- Removable lid over a service opening in a cast robot arm. Each arm has two such openings, one facing up and one facing down: 200 lids a year.
- Datum: centre of one rounded end; the other end's centre is at x = 100.
- Opening: 52 mm end radius. Round it lies a foam seal, 1.5 thick in a 1 mm deep rebate, out to 55.5 mm radius.
- Six M4 threads in the casting: (-60, 0), (160, 0), (-30, ±52) and (130, ±52).
- The upper opening has a recess of 66 mm end radius, 3 mm deep; the lid must lie within it.
- Rain, IP54, hand and sleeve contact; opened with a hexagon key by depot fitters.
- No load beyond the seal's pressure and knocks.

A flat lid serves both openings, so one part number covers the arm and spares are simple. It is laser-cut from 2 mm 5052-H32 and needs no forming tool. Tumbling breaks the edges that hands touch, and powder coating protects it outdoors.

The end radius is 65.5 mm, half a millimetre inside the recess, which makes the lid 231 x 131 mm. At 2 mm thick it lies 1 mm below the recess's edge, where it is harder to catch. The lower opening has no recess: there the lid stands 2 mm proud of the arm, and only its broken edge spares hand and sleeve.

The lid stops on the metal round the rebate, so the foam is squeezed from 1.5 to 1 mm whatever the fitter's torque. Six 4.5 mm holes match the threads and lie outside the foam, so water at a screw doesn't reach the opening. The hole pattern is symmetrical end to end and side to side, so the lid fits either way round.

The part in build123d (millimetres):

```python
"""Hatch."""

import math
from typing import NamedTuple
from build123d import *

UP = (0, 0, 1)
DOWN = (0, 0, -1)
CLEARANCE = {3: 3.4, 4: 4.5, 5: 5.5, 6: 6.6, 8: 9, 10: 11}
COUNTERBORE = {3: 6.5, 4: 8, 5: 10, 6: 11, 8: 15, 10: 18}
SKIN = 2
HATCH_R = 52
HATCH_L = 100


def polar(radius, angle, z=0.0, x=0.0):
    return (x + radius * math.cos(math.radians(angle)), radius * math.sin(math.radians(angle)), z)


def outline(points, radius=0.0, plane=Plane.XY):
    """A polygon whose corners are rounded by radius, or by their own third number."""
    with BuildSketch(plane) as sketch:
        corners = [p[:2] for p in points]
        area = sum(a[0] * b[1] - a[1] * b[0] for a, b in zip(corners, corners[1:] + corners[:1]))
        Polygon(*(corners if area > 0 else corners[::-1]), align=None)
        for p in points:
            if r := (p[2] if len(p) > 2 else radius):
                fillet(sketch.vertices().sort_by_distance((p[0], p[1], 0))[0], r)
    return sketch.sketch


def stadium(x0, x1, radius, z=0.0):
    with BuildSketch(Plane.XY.offset(z)) as sketch, Locations(((x0 + x1) / 2, 0)):
        SlotCenterToCenter(x1 - x0, 2 * radius) if x1 > x0 else Circle(radius)
    return sketch.sketch


def raised(sketch, amount, way=UP, mode=Mode.ADD):
    extrude(sketch, amount, dir=way, mode=mode)


class Drilling(NamedTuple):
    """A pattern of like holes; each starts at its point and runs along way."""
    points: list
    way: tuple
    d: float
    depth: float
    through: bool = True
    m: float = 0
    thread: float = 0
    ream: bool = False
    counterbore: float = 0
    countersink: float = 0
    tip: float = 0  # length of the drill's point, where it matters


def cleared(points, way, m, depth, counterbore=0, countersunk=False):
    return Drilling(points, way, CLEARANCE[m], depth, m=m, counterbore=counterbore, countersink=round(2.24 * m + 0.2, 1) * countersunk)


def drill(holes):
    for h in holes.values():
        steps = [(h.d / 2, 0), (h.d / 2, h.depth)]
        if h.thread:
            steps = [(h.m / 2, 0), (h.m / 2, h.thread)] + [(h.d / 2, h.thread), (h.d / 2, h.depth)] * (not h.through)
        elif h.counterbore:
            steps = [(COUNTERBORE[h.m] / 2, 0), (COUNTERBORE[h.m] / 2, h.counterbore), (h.d / 2, h.counterbore), steps[1]]
        elif h.countersink:
            steps = [(h.countersink / 2, 0), (h.d / 2, (h.countersink - h.d) / 2), steps[1]]
        tool = Solid.revolve(outline([(0, 0), *steps, (0, h.depth + h.tip)], plane=Plane.XZ).face(), 360, Axis.Z)
        with Locations(*[Plane(p, z_dir=h.way).location for p in h.points]):
            add(tool, mode=Mode.SUBTRACT)


HATCH_RIM = HATCH_R + 14
HATCH_SCREWS = [polar(HATCH_R + 8, a, 0, HATCH_L * (abs(a) < 90))[:2] for a in range(-120, 181, 60)]
hatch_holes = {"rim": cleared([(x, y, SKIN) for x, y in HATCH_SCREWS], DOWN, 4, SKIN)}

with BuildPart() as hatch:
    raised(stadium(0, HATCH_L, HATCH_RIM - 0.5), SKIN)
    drill(hatch_holes)

result = hatch.part
```
